Please design the pin that joins a pair of insulating rods to a crank. The rods transmit the closing force in a vacuum switch. The same pin serves at both of their ends, six times in a switch, so 12,000 are needed a year.

Measure from the middle plane between the rods. Each rod is glass-epoxy laminate, 8 mm thick, its inner face at 25.3 mm, with a 10 mm hole. Between them is a metal crank, also bored 10 mm, with outer faces at 25 mm. The lower crank is an aluminium block with a slot in its middle. The upper one is a steel fork with two cheeks, each 7 mm thick.

The rods push with 2,280 N together. At every operation the cranks turn against them, by up to about 70°, and the laminate's holes must not wear. Fixed walls stand 42 mm either side of the middle plane; rods and cranks are joined on the bench and then lowered between them. The pin has to come out for repair, after they have been lifted out again. It works in dry gas.

To spare the laminate, the pin must stay still in the rods and turn only in the crank. Under its head it is therefore 10.04 mm thick, from 1.5 to 7.5 mm, a press fit in the first rod. The rest is 9.95 mm and runs freely in the crank. The second rod moves with the first, so it doesn't turn on the pin either.

A head of 15 × 3 mm stops it on one side. On the other, a groove 8 mm across takes a retaining clip, which comes off for repair. The groove starts 66.9 mm from the head, 0.3 mm beyond the rods. At 73.4 mm overall, the pin fits between the walls.

The fork is the harder case. Each rod's 1,140 N acts 7.8 mm from the middle of its cheek: 1,140 × 7.8 / 96.7 mm³ = 92 MPa in bending, modest for hardened 23MnB4.

At 12,000 a year, cold heading forms the head without waste. The groove is rolled, then the pin is hardened and ground, and zinc protects it. Neither heading nor a grinding wheel can leave a square corner under the head. The pin therefore has an undercut there, 0.3 mm deep and 1.5 mm long, turned before hardening; it leaves 6 mm of press fit. Its radius is 0.3 mm, as one of 0.5 mm would reach 0.2 mm past the edge of the rod's hole and keep the rod off the head.

The part in build123d (millimetres):

```python
"""Rod pin. Tight in the rod under its head, so that it turns in the crank and doesn't wear the laminate.

z = 0 is under the head, 33.3 mm from the middle plane between the rods; z points along the shank.
"""

from build123d import *

END_PLAY = 0.3
RUN, PRESS = 0.05, 0.04  # off a shaft that runs, and onto one that is pressed in
ROOT_R = 0.3  # no more than the undercut, so that it ends at the edge of the rod's hole
UNDERCUT = 0.3
PIN_D = 10
CRANK_W = 50
ROD_T = 8
ROD_Y = CRANK_W / 2 + END_PLAY
PIN_HEAD, CLIP_GROOVE, PIN_END = (15, 3), (8, 1.05), 3.5  # groove to DIN 6799
ROD_PIN_GRIP = 2 * (ROD_Y + ROD_T) + END_PLAY


def outline(*points, plane=Plane.XY):
    """A polygon; a third number rounds that corner, or chamfers it if negative."""
    with BuildSketch(plane) as sketch:
        Polygon(*[p[:2] for p in points], align=None)
        for p in points:
            if len(p) > 2:
                (fillet if p[2] > 0 else chamfer)(sketch.vertices().sort_by_distance((p[0], p[1], 0))[0], abs(p[2]))
    return sketch.sketch


def half_section(*points):
    """The (radius, z) outline of a round piece."""
    return outline(*points, plane=Plane.XZ)


def racetrack(straight, bore, outside, plane=Plane.XY):
    """A ring, drawn out along x by a straight length."""
    with BuildSketch(plane) as sketch:
        for d, mode in ((outside, Mode.ADD), (bore, Mode.SUBTRACT)):
            if straight:
                SlotCenterToCenter(straight, d, mode=mode)
            else:
                Circle(d / 2, mode=mode)
    return sketch.sketch


def seat_root(r, shoulder, way, relieved):
    """The (radius, z) points from a shoulder out to its seat: square in the blank, a rounded undercut once ground."""
    return [(r - UNDERCUT, shoulder, ROOT_R), (r - UNDERCUT, shoulder + way), (r, shoulder + 1.5 * way)] if relieved else [(r, shoulder)]


def level(z):
    return Plane.XY.offset(z)


def clip_pin_section(grip, seat=0.0, relieved=False):
    """A headed pin from z = 0, before it is grooved; a seat under the head is a press fit."""
    r, tight, (head, high) = (PIN_D - RUN) / 2, (PIN_D + PRESS) / 2, PIN_HEAD
    neck = [*seat_root(tight, 0, 1, relieved), (tight, seat), (r, seat + 0.5)] if seat else seat_root(r, 0, 1, relieved)
    return [(0, -high), (head / 2, -high, 1), (head / 2, 0), *neck, (r, grip + PIN_END, -1), (0, grip + PIN_END)]


grip = ROD_PIN_GRIP
seat = ROD_T - 0.5
relieved = True

with BuildPart() as pin:
    revolve(half_section(*clip_pin_section(grip, seat, relieved)), Axis.Z)
    extrude(racetrack(0, CLIP_GROOVE[0], PIN_D + 1, level(grip)), CLIP_GROOVE[1], mode=Mode.SUBTRACT)

result = pin.part
```
